This shell holds a child's palm, carries five hinged digits and tilts on a forearm cuff. Datum: middle of the wrist axis; x to the fingertips, y to the thumb, z out of the back; mm.

- Child's palm: 45 wide, 20 to 26 thick, ends at x 40. No cord may touch it.
- Wrist: 7.6 pins along y. Cuff faces at y ±25.4, pin caps from ±30.3.
- Finger hinges: x 65, z −1.5, y ±8.1 and ±24.4.
- Thumb hinge: (28.3, 35, −0.2), pointing 96° from x, rolled 27° toward the fingers.
- Digits: tongues 5.4 wide, 6 radius, 90° of curl, on 5 mm snap pins.
- Five 0.6 lines arrive at x 2, z 22.3, pitch 4, and pass below the hinges: 22 N each. Five 1.4 elastics pass above and are tied on the back.
- Two 35 wide straps close the underside: 81 N together, each strap on two ST2.2 × 9.5 screws.
- 20 a year, worn indoors.

The child's hand sets the inside: a smooth vault up to 50 mm wide whose roof falls 20° toward the knuckles. It sits 1.6 mm off centre, because the thumb-side wall also carries the thumb's cords. At the rim, beside the widest part, that wall would be 7.7 mm, but the thumb's pocket leaves about 5 mm of it, and the slot for the thumb's line 2.6 mm. The wall opposite is 4.5 mm.

All cords run outside the vault. A guide over the wrist spreads the lines into open grooves. Straight 2 mm tunnels, which a drill can clear, take them down to round lips of 2 mm radius behind the hinges. The elastics' tie windows have a floor toward the hand.

Round-nosed lugs with 6 mm slots hold the digits, under a ridge that stops them when straight. The wrist ears are 4.1 mm thick. Lines and straps load each with up to 78 N.

For 20 a year I print it in PLA, rim down, with supports under the roof and thumb mount. The strap screws' 1.85 mm pilots go up into the side walls.

The part in FreeCAD (millimetres):

```python
"""Palm."""

import math
import FreeCAD as App
import Part
from FreeCAD import Vector

GAP = 0.3                       # at each side of what slides or turns
SWING = 0.4                     # on the diameter of a pivot
LUG_ROOM = 0.7                  # round a lug: half of it is left when the line has pulled the pivot's play out
PUSH = 0.15                     # at each side of a pin or head in its seat
LEAD_IN = 0.3
PASSAGE = 2.0                   # cord passages, for lines to 1.0
LINK_W = 10.4
TONGUE_W = 5.4
FORK_W = TONGUE_W + 2 * GAP
KNUCKLE_R = 6
STOP_X = -1
CORD_Z = 4.3                    # the elastic above the knuckle pivot
BAR = 1.8
PALM_L, PALM_W = 65, 65
EAR_R, EAR_L, EAR_IN, EAR_OUT, EAR_EDGE = 7.5, 8, 25.9, 30, 0.8
RIM = -EAR_R
KNUCKLE_Z = RIM + KNUCKLE_R
PITCH = PALM_W / 4
RIDGE_Z, RIDGE_L = 8.1, 6.5     # the knuckle ridge's top, and its rear edge, from the knuckle pivot
RIDGE_X, RIDGE_TOP = PALM_L - RIDGE_L, KNUCKLE_Z + RIDGE_Z
THUMB_AT, THUMB_YAW, THUMB_ROLL, THUMB_W, MOUNT_L = (28.3, 35, -0.2), 96, 27, 16, 3
THUMB_RIDGE = 9.6               # top of the hump behind the thumb's stop block, from its pivot
SHELL = [(EAR_L, EAR_OUT, RIM), (13, 31.2, RIM), (41, 31.1, RIM), (53, 12, RIM), (EAR_L, EAR_OUT, EAR_R), (23.8, 29.6, 10.1),
         (42.4, 29.6, 6.2), (21, 24, 14.6), (27, 22.4, 14.6), (13.9, 22.6, 16.3), (15.6, 18.6, 18.5), (EAR_L, 13.5, 21),
         (16.2, 13.5, 20.9), (16.2, 5, 22), (51.4, 12, 7.5), (54, 0, 7.5)]
CROWN = [(16.2, 2, 22.4), (16.2, 5, 20), (30, 1.8, 19.8), (34, 1.6, 18.8), (39.6, 1.8, 16.6), (42, 5.6, 11.4), (42.8, 0, 11.4)]
SIDE_RIB = [(16.2, 7.2, 22), (16.2, 11.6, 21.4), (27.6, 7.2, 18.7), (27.6, 14.4, 18), (37, 7.8, 15.3), (36.5, 17, 13.4),
            (51, 10, 7.2), (46, 20, 6.8), (31, 8, 12), (31, 15, 12), (16.2, 7.2, 19), (16.2, 11.6, 19)]
VALLEY = [(35, 11.8, 14), (51.4, 11, 7.6), (47.6, 17.6, 7.2), (46, 14.6, 7.6), (35, 10.4, 17), (35, 13.2, 17), (51.4, 14, 12)]
FOREHAND = [(41, 31.1, RIM), (42.4, 29.6, 6.2), (54.4, 30.8, 5.6), (51.4, 12, 7.5), (54, 0, 7.5), (55.6, 20, 7.2),
            (RIDGE_X, 30.6, RIDGE_TOP), (RIDGE_X, PALM_W / 2, RIM)]
KNUCKLE_FLARE = [(54.4, 30.8, 5.6), (RIDGE_X, PALM_W / 2, RIDGE_TOP), (RIDGE_X, PALM_W / 2, RIM)]
WRIST_BAND = [(EAR_L, EAR_OUT, EAR_R), (13, 29.8, 10), (7.4, 26.2, 12.6), (6.9, 21.4, 16.3), (13.7, 23, 16.8), (12.5, 19.3, 18.7),
              (7, 11, 22), (13, 12, 22), (14.6, 20, 13), (14, 28, 7)]
GUIDE_REAR, GUIDE_FRONT, FAN_END = 1.9, 15.8, 46
GUIDE_Z, LANE_REAR, LANE = 22.3, 4, 5.8     # the lines' lever over the wrist axis, and their pitch at both ends of the guide
GUIDE = [(GUIDE_REAR, 11.4, 24.3), (GUIDE_REAR, 0, 24.7), (9, 0, 24.6), (9, 12.6, 23.9), (GUIDE_FRONT, 14.4, 22.5), (GUIDE_FRONT, 0, 23.8),
         (17, 0, 19.8), (16.7, 19, 18.2), (12.5, 19.3, 18.7), (5.4, 18.2, 18.8), (6.9, 21.4, 16.3), (GUIDE_REAR, 10, 20)]
THUMB_ROOT = [(21, 24, 14.6), (33, 22, 11.4), (39, 28, -1), (23, 28, RIM), (17, 28, 4)]   # blends its mount into the shell
TIE_WINDOWS, TIE_WINDOW = [(27.6, 10.5), (32, 11.1)], (2.6, 3.4, 0.6)       # the paired elastics are knotted round the bar between these
TIE_FLOOR = 1.2                 # shuts the room under that bar off from the child's hand
CROWN_HOLE, FLANK_HOLE, LACE_D = 37.8, (17.2, 24.3, 15.8), 2.4
VAULT_AT, VAULT_FALL, VAULT_W, VAULT_R = (15, -1.6, 17.6), 20, 50, 15       # off centre, since one wall carries the thumb's cords
WALL_Y = VAULT_AT[1] + VAULT_W / 2
ROOM_PLAN, ROOM_PLAN_R = [(0, -WALL_Y), (18, -WALL_Y), (26, -27), (36, -27), (54, -15), (54, 14), (40, 27), (0, 27)], 12
ROOM_END, END_LEAN = 50.8, 30   # the end wall's foot, and its degrees from upright
ROOM_MOUTH = [*[(x, y, z) for x in (-2, 8.6) for y, z in ((EAR_IN, RIM - 1), (EAR_IN, 10), (12, 22))],
              (20, 18, RIM - 1), (20, 18, 5), (20, 8, 14)]                  # room for the gauntlet's ears, and a lead-in
WRIST_ARCH = [(-2, 27, RIM - 2), (-2, 27, 6.4), (-2, 18.5, 15.4), (-2, 9, 20.4), (14, 20, 14.6), (15, 12, 17.8),
              (55, 27, RIM - 2), (55, 27, 6.4), (55, 22, 11)]               # caps both
STRAP_X = 29.5
STRAP_END = 30
PALM_SCREW = (2.2, 9.5)
PILOT_D, PILOT_L = 1.85, 9
STRAP_SCREWS = [(STRAP_X + x, STRAP_END - 2 * PALM_SCREW[0]) for x in (-13, 13)]            # in each side wall
PIN_D, PIN_T = 5, 3.4           # diameter, and thickness over the flats that it is printed on
BORE = PIN_D + SWING
LEG_X, PRONG_X, PRONG_TOP = 0.75, (1.4, 2.1), 0.5
BARB_OUT = 0.35                 # beyond the shank: the barb catches by 0.6, past the play and the beads' round corners, and holds 9 N
SHORT_HEAD = (5.6, 1.2)
LONG_HEAD = (6.2, 2.4)
SINK = 1.3                      # depth of the pockets for heads and barbs
CATCH_L = 1.5
MIDDLE_POCKET = 3.6             # both long pins latch in the middle lug
LONG_SEAT = (PALM_W - MIDDLE_POCKET) / 2 + SINK
WRIST_PIN_D = 7.6
X, Y, Z = Vector(1, 0, 0), Vector(0, 1, 0), Vector(0, 0, 1)
FINGER_Y = {name: (1.5 - k) * PITCH for k, name in enumerate(("index", "middle", "ring", "little"))}
ROOTS = {"thumb": App.Placement(Vector(*THUMB_AT), App.Rotation(Z, THUMB_YAW) * App.Rotation(X, -THUMB_ROLL)),
         **{name: App.Placement(Vector(PALM_L, y, KNUCKLE_Z), App.Rotation()) for name, y in FINGER_Y.items()}}
KNUCKLE_SEATS = [App.Placement(Vector(PALM_L, 0, KNUCKLE_Z), turn) * App.Placement(Vector(0, (LONG_SEAT - PALM_W) / 2, 0), App.Rotation())
                 for turn in (App.Rotation(Y, 180), App.Rotation(Z, 180))]
THUMB_SEAT = ROOTS["thumb"] * App.Placement(Vector(0, 0, 0), App.Rotation(Y, 180))
VAULT = App.Placement(Vector(*VAULT_AT), App.Rotation(Y, VAULT_FALL))
END_WALL = App.Placement(Vector(ROOM_END, VAULT_AT[1], RIM), App.Rotation(Y, -90 - END_LEAN))


def spot(place, *point):
    """A point of a placed piece."""
    return place.multVec(Vector(*point))


def way(place, *direction):
    """A direction of a placed piece."""
    return place.Rotation.multVec(Vector(*direction))


def put(shape, place):
    """A copy of the shape, placed."""
    return shape.transformed(place.toMatrix())


def frame(origin, x_dir, z_dir):
    """The placement with these directions for x and z."""
    return App.Placement(origin, App.Rotation(x_dir, z_dir.cross(x_dir), z_dir, "ZXY"))


LINE_WAYS = {
    "thumb": [(GUIDE_REAR, 2 * LANE_REAR, GUIDE_Z), (GUIDE_FRONT, 2 * LANE, 20.4), (24.6, 19.8, 14.8)],
    "index": [(GUIDE_REAR, LANE_REAR, GUIDE_Z), (GUIDE_FRONT, LANE, 21.2), (47.4, 21, 6.7)],
    "middle": [(GUIDE_REAR, 0, GUIDE_Z), (GUIDE_FRONT, 0, 21.6), (44.5, 7, 10.2)],
    "ring": [(GUIDE_REAR, -LANE_REAR, GUIDE_Z), (GUIDE_FRONT, -LANE, 21.2), (44.5, -7, 10.2)],
    "little": [(GUIDE_REAR, -2 * LANE_REAR, GUIDE_Z), (GUIDE_FRONT, -2 * LANE, 20.4), (47.4, -21, 6.7)],
}
TUNNEL_FOOT, LIP, LIP_R = (-8.5, 0, -2.3), (-6.3, -0.4), 2
ELASTIC_MOUTHS = {"thumb": (29.8, 21, 14), "index": (54.4, 23, 7), "middle": (56, PITCH / 2, 7.4), "ring": (56, -PITCH / 2, 7.4), "little": (54.4, -23, 7)}
GROOVE_FLOOR = BORE / 2 + 0.9       # the cords run round each pivot on this radius


def both_sides(corners):
    return sorted({(x, side * y + 0.0, z) for x, y, z in corners for side in (1, -1)})


def between_grooves(side, x, y, z):
    """A point of the rib between two grooves. On the thumb's side these start one lane further in."""
    return x, side * y - (side > 0) * LANE * max(FAN_END - x, 0) / (FAN_END - GUIDE_FRONT), z


def convex_solid(corners):
    """The convex hull of the corners."""
    points = [Vector(*corner) for corner in corners]
    sides = {}                      # the normal of each side, by the numbers of its corners
    for i in range(len(points)):
        for j in range(i):
            for k in range(j):
                normal = (points[j] - points[i]).cross(points[k] - points[i])
                if normal.Length < 1e-6:
                    continue
                normal.normalize()
                heights = [normal.dot(point - points[i]) for point in points]
                if min(heights) > -1e-6 or max(heights) < 1e-6:
                    sides[tuple(n for n, height in enumerate(heights) if abs(height) < 1e-6)] = normal
    faces = []
    for numbers, normal in sides.items():
        ring = [points[n] for n in numbers]
        centre = Vector(0, 0, 0)
        for point in ring:
            centre = centre + point * (1 / len(ring))
        u = ring[0] - centre
        v = normal.cross(u)
        ring = sorted(ring, key=lambda point: math.atan2((point - centre).dot(v), (point - centre).dot(u)))
        faces.append(Part.Face(Part.makePolygon(ring + [ring[0]])))
    return Part.Solid(Part.Shell(faces))


def tie_plane(side):
    """The floor under the bar of a pair of elastics, with x along its rib."""
    slope = math.radians(VAULT_FALL)
    rear, front = (Vector(*between_grooves(side, x, y, VAULT_AT[2] + TIE_FLOOR / math.cos(slope) - (x - VAULT_AT[0]) * math.tan(slope)))
                   for x, y in TIE_WINDOWS)
    return frame((rear + front) * 0.5, front - rear, way(VAULT, 0, 0, 1))


def rod(start, end, d):
    """A round tool from point to point."""
    start, end = Vector(*start), Vector(*end)
    return Part.makeCylinder(d / 2, (end - start).Length, start, end - start)


def rounded_block(length, width, r, height, x=0):
    """A block on the XY plane with round upright edges, centred on x."""
    block = Part.makeBox(length, width, height, Vector(x - length / 2, -width / 2, 0))
    return block.makeFillet(r, [e for e in block.Edges if abs(e.CenterOfMass.z - height / 2) < 1e-3])


def mouths(shape, d):
    """The rims of the bores of this diameter."""
    return [e for e in shape.Edges if isinstance(e.Curve, Part.Circle) and math.isclose(2 * e.Curve.Radius, d)]


def pin_seat(width, head):
    """What a finger pin needs in a fork of this width: a pocket for its head at -y, its bore, a keyhole and a pocket for its barb at +y."""
    end, thick = width / 2, PIN_T + SWING
    seat = rod((0, -end, 0), (0, end, 0), PIN_D + 2 * PUSH)
    seat = seat.common(Part.makeBox(2 * BORE, width, thick, Vector(-BORE, -end, -thick / 2)))
    for x, z in ((LEG_X, PRONG_TOP + SWING / 2), (PRONG_X[1], -PIN_D / 2)):      # the leg's shoulder and the barb's catch
        seat = seat.cut(Part.makeBox(PIN_D, width, PIN_D, Vector(x + PUSH, end - SINK - CATCH_L, z)))
    head_w = head[0] + 2 * PUSH
    seat = seat.fuse(Part.makeBox(head_w, 2 * SINK, thick, Vector(-head_w / 2, -end - SINK, -thick / 2))).removeSplitter()
    barb = Part.makeBox(PIN_D / 2 + BARB_OUT - LEG_X, SINK + 1, thick, Vector(LEG_X + PUSH, end - SINK, -thick / 2))
    return seat.fuse(barb).removeSplitter()


def knuckle_bar(width, length, ridge):
    """Round-nosed lugs in one piece, under the ridge that stops the links; origin on the pivot."""
    y = -width / 2
    nose_top = Vector(STOP_X, y, math.sqrt(KNUCKLE_R ** 2 - STOP_X ** 2))
    nose_foot = Vector(0, y, -KNUCKLE_R)
    nose = Part.Arc(nose_foot, Vector(KNUCKLE_R, y, 0), nose_top).toShape()
    back = Part.makePolygon([nose_top, Vector(STOP_X, y, ridge), Vector(-length, y, ridge), Vector(-length, y, -KNUCKLE_R), nose_foot])
    return Part.Face(Part.Wire([nose, *back.Edges])).extrude(Vector(0, width, 0))


def wrist_ear():
    """The palm's ear at -y, with its outer edge rounded."""
    top, foot = Vector(0, -EAR_IN, EAR_R), Vector(0, -EAR_IN, -EAR_R)
    nose = Part.Arc(top, Vector(-EAR_R, -EAR_IN, 0), foot).toShape()
    root = Part.makePolygon([foot, Vector(EAR_L, -EAR_IN, -EAR_R), Vector(EAR_L, -EAR_IN, EAR_R), top])
    ear = Part.Face(Part.Wire([nose, *root.Edges])).extrude(Vector(0, EAR_IN - EAR_OUT, 0))
    ear = ear.makeFillet(EAR_EDGE, [e for e in ear.Edges
                                    if abs(e.CenterOfMass.y + EAR_OUT) < 1e-3 and e.CenterOfMass.x < EAR_L - 1e-3])
    ear = ear.cut(rod((0, -EAR_OUT - 1, 0), (0, -EAR_IN + 1, 0), WRIST_PIN_D + SWING))
    return ear.makeChamfer(LEAD_IN, mouths(ear, WRIST_PIN_D + SWING))


def line_tunnel(name):
    """Top and foot of a line's tunnel."""
    return Vector(*LINE_WAYS[name][2]), spot(ROOTS[name], *TUNNEL_FOOT)


def line_groove(length):
    """The open groove of a line, along z, with a round floor."""
    corners = [Vector(x, y, 0) for x, y in ((-1.05, -1.2), (1.05, -1.2), (2.2, 6), (-2.2, 6), (-1.05, -1.2))]
    groove = Part.Face(Part.makePolygon(corners)).extrude(Vector(0, 0, length))
    return groove.makeFillet(0.8, [e for e in groove.Edges if e.CenterOfMass.y < -1.1 and abs(e.CenterOfMass.x) > 1])


def hand_room():
    """The hollow of the palm."""
    vault = Part.makeBox(2 * PALM_L, VAULT_W, 60, Vector(-PALM_L, -VAULT_W / 2, -60))
    vault = vault.makeFillet(VAULT_R, [e for e in vault.Edges if abs(e.CenterOfMass.z) < 1e-3 and e.Length > PALM_L])
    plan = Part.Face(Part.makePolygon([Vector(x, y, -30) for x, y in ROOM_PLAN + ROOM_PLAN[:1]])).extrude(Vector(0, 0, 60))
    plan = plan.makeFillet(ROOM_PLAN_R, [e for e in plan.Edges
                                         if abs(e.CenterOfMass.z) < 1e-3 and 1 < e.CenterOfMass.x < ROOM_END])
    room = put(vault, VAULT).common(plan)
    room = room.common(put(Part.makeBox(200, 200, 200, Vector(-100, -100, 0)), END_WALL))
    room = room.fuse(convex_solid(both_sides(ROOM_MOUTH))).removeSplitter()
    return room.common(convex_solid(both_sides(WRIST_ARCH))).removeSplitter()


palm = convex_solid(both_sides(SHELL))
for corners in (CROWN, FOREHAND, KNUCKLE_FLARE, WRIST_BAND, GUIDE):
    palm = palm.fuse(convex_solid(both_sides(corners))).removeSplitter()
for side in (1, -1):
    palm = palm.fuse(convex_solid([between_grooves(side, *corner) for corner in SIDE_RIB])).removeSplitter()
    palm = palm.cut(convex_solid([between_grooves(side, *corner) for corner in VALLEY]))
ear = wrist_ear()
for angle in (0, 180):
    palm = palm.fuse(ear.rotated(Vector(0, 0, 0), X, angle)).removeSplitter()
bar = knuckle_bar(PALM_W, RIDGE_L, RIDGE_Z).translated(Vector(PALM_L, 0, KNUCKLE_Z))
palm = palm.fuse(bar).removeSplitter()
pocket_l = PIN_D + 2 * (BARB_OUT + PUSH)        # a pocket from below, to free the barbs
palm = palm.cut(Part.makeBox(pocket_l, MIDDLE_POCKET, 10,
                             Vector(PALM_L - pocket_l / 2, -MIDDLE_POCKET / 2, KNUCKLE_Z + PIN_T / 2 + SWING - 10)))
for place in KNUCKLE_SEATS:
    palm = palm.cut(put(pin_seat(LONG_SEAT, LONG_HEAD), place))
mount = both_sides([(-MOUNT_L, THUMB_W / 2, THUMB_RIDGE), (-MOUNT_L, THUMB_W / 2, -KNUCKLE_R)])
palm = palm.fuse(convex_solid(THUMB_ROOT + [spot(ROOTS["thumb"], *corner) for corner in mount])).removeSplitter()
palm = palm.fuse(put(knuckle_bar(THUMB_W, MOUNT_L, THUMB_RIDGE), ROOTS["thumb"])).removeSplitter()
palm = palm.cut(put(pin_seat(THUMB_W, SHORT_HEAD), THUMB_SEAT))
for root in ROOTS.values():         # pockets for the tongues
    pocket = Part.makeBox(20, FORK_W, 20, Vector(-KNUCKLE_R - LUG_ROOM, -FORK_W / 2, KNUCKLE_R + SWING - 20))
    palm = palm.cut(put(pocket, root))
link_room = LINK_W + 2 * SWING      # room for the thumb's link at full curl
palm = palm.cut(put(Part.makeBox(20, link_room, 20, Vector(-KNUCKLE_R - LUG_ROOM, -link_room / 2, -KNUCKLE_R - 20)), ROOTS["thumb"]))
palm = palm.cut(hand_room())
palm = palm.cut(Part.makeBox(200, 200, 50, Vector(-100, -100, RIM - 50))).removeSplitter()
for name, root in ROOTS.items():
    rear, front, end = (Vector(*point) for point in LINE_WAYS[name])
    along = (front - rear).normalize()
    palm = palm.cut(rod(rear - along, front + along * 1.5, PASSAGE))
    # a flared mouth, where the line bends with the wrist
    palm = palm.cut(Part.makeCone(PASSAGE, PASSAGE / 3, 2 * PASSAGE, rear - along * PASSAGE, along))
    palm = palm.cut(put(line_groove((end - front).Length), frame(front, Z.cross(end - front), end - front)))
    top, foot = line_tunnel(name)
    down = (foot - top).normalize()
    palm = palm.cut(rod(top - down * 3, foot + down * 8, PASSAGE))
    lip_l, lip_w = LIP_R + PASSAGE / 2, PASSAGE + SWING
    lip = Part.makeBox(lip_l, lip_w, 12, Vector(LIP[0] - lip_l, -lip_w / 2, LIP[1] - LIP_R / 2 - 12))
    lip = lip.cut(rod((LIP[0], -lip_w, LIP[1]), (LIP[0], lip_w, LIP[1]), 2 * LIP_R))
    palm = palm.cut(put(lip, root))
    start, mouth = spot(root, -GROOVE_FLOOR, 0, CORD_Z), Vector(*ELASTIC_MOUTHS[name])
    palm = palm.cut(rod(start, mouth + (mouth - start).normalize() * 3, PASSAGE))
for side in (1, -1):                # two windows, and the room under the bar between them
    palm = palm.cut(put(rounded_block(BAR + 2 * TIE_WINDOW[0], *TIE_WINDOW[1:], PASSAGE), tie_plane(side)))
    for x in (-1, 1):
        palm = palm.cut(put(rounded_block(*TIE_WINDOW, 8, x * (BAR + TIE_WINDOW[0]) / 2), tie_plane(side)))
palm = palm.cut(rod((CROWN_HOLE, 0, 0), (CROWN_HOLE, 0, 25), LACE_D))
for side in (1, -1):
    at, out = Vector(FLANK_HOLE[0], side * FLANK_HOLE[1], FLANK_HOLE[2]), Vector(1, side * 4, 4.5)
    palm = palm.cut(rod(at - out * 2, at + out, LACE_D))
for side in (1, -1):
    for x, y in STRAP_SCREWS:
        palm = palm.cut(Part.makeCylinder(PILOT_D / 2, 2 * PILOT_L, Vector(x, side * y, RIM - PILOT_L)))

result = palm.removeSplitter()
Part.show(result)
```
